- Four of these hold a gearmotor's mounting plate off a wall of cast aluminium A356; 600 are needed a year.
- Distance from the wall's machined seats to the plate: 51.5 mm. The seats are 25 mm across.
- Pattern, from its own centre: ±115 mm sideways, ±60 mm in height.
- An M10 screw passes through plate and pillar into the wall and clamps with about 27 kN.
- Two separate dowels locate the plate, so the pillars need not.
- The motor's pinion drives a gear of 240 mm pitch diameter with up to 1,700 N·m. The tooth force of 15 kN acts 35 mm below the middle of the pattern: up to 4.5 kN sideways on a pillar.
- Inside a closed housing, dry.

The load is a clamp force plus a sideways push, so a plain thick tube does. It is 30 mm across, for a seat of 32 mm, with an 11 mm bore that clears the M10 screw.

The section of 612 mm² carries a clamp of 40 kN at 65 MPa. Held flat at both ends, the pillar bends with 4.5 kN × 51.5 / 2 = 116 N·m, or 45 MPa. The pressed edge then sees about 110 MPa, and the other edge stays shut at the drive's peak.

The wall sets this size, not the steel. A pillar of 22 mm would fit the 25 mm seat, but its chamfered end would stand on the wall with a ring only 21 mm across, and under 27 kN its edge would press with about 245 MPa; A356 yields at 165 to 205 MPa when heat-treated, so the seat would give and the clamp fade. The ring is now 29 mm across, and under 40 kN its edge presses with 120 MPa.

Friction must also hold the push: 4.5 kN on 27 kN asks for a coefficient of 0.17, and dry steel on aluminium is good for about 0.15. On 40 kN, 0.11 is enough.

The pillar counts on two changes by others:
- The arm's designer is asked for seats 32 mm across instead of 25; on the smaller seat the pillar would not sit down. The M10 threads in them must be 25 mm deep instead of 19, or the longer screws would jam before they clamp.
- The drive plate's designer is asked for M10 × 90 screws of class 10.9, tightened to 40 kN, on hardened washers 4 mm thick. The washers spare the mild-steel plate. Through them, the 12.7 mm plate and the pillar, the screws reach 21.8 mm into the cast thread, and end 8 mm short of the bearing on the far side of the 30 mm wall.

Bar turning in free-cutting steel suits 600 short pieces. Bore, outside and one face come in one chucking, and the length of 51.5 mm is cut alike on all four, because it sets the plate parallel to the gear. One end has a 0.5 mm chamfer. Zinc plating keeps rust off.

CAD program (FreeCAD, mm):

```python
"""Drive pillar."""

import FreeCAD as App
import Part
from FreeCAD import Vector

PILLAR_L = 51.5


def turned(profile):
    """A round piece about z, from its half section (r, z)."""
    points = [Vector(r, 0, z) for r, z in profile]
    face = Part.Face(Part.makePolygon(points + points[:1]))
    return face.revolve(Vector(0, 0, 0), Vector(0, 0, 1), 360)


result = turned([(5.5, 0), (14.5, 0), (15, 0.5), (15, PILLAR_L), (5.5, PILLAR_L)])  # wide enough to spare the cast wall; it needs a seat 32 across

Part.show(result)
```
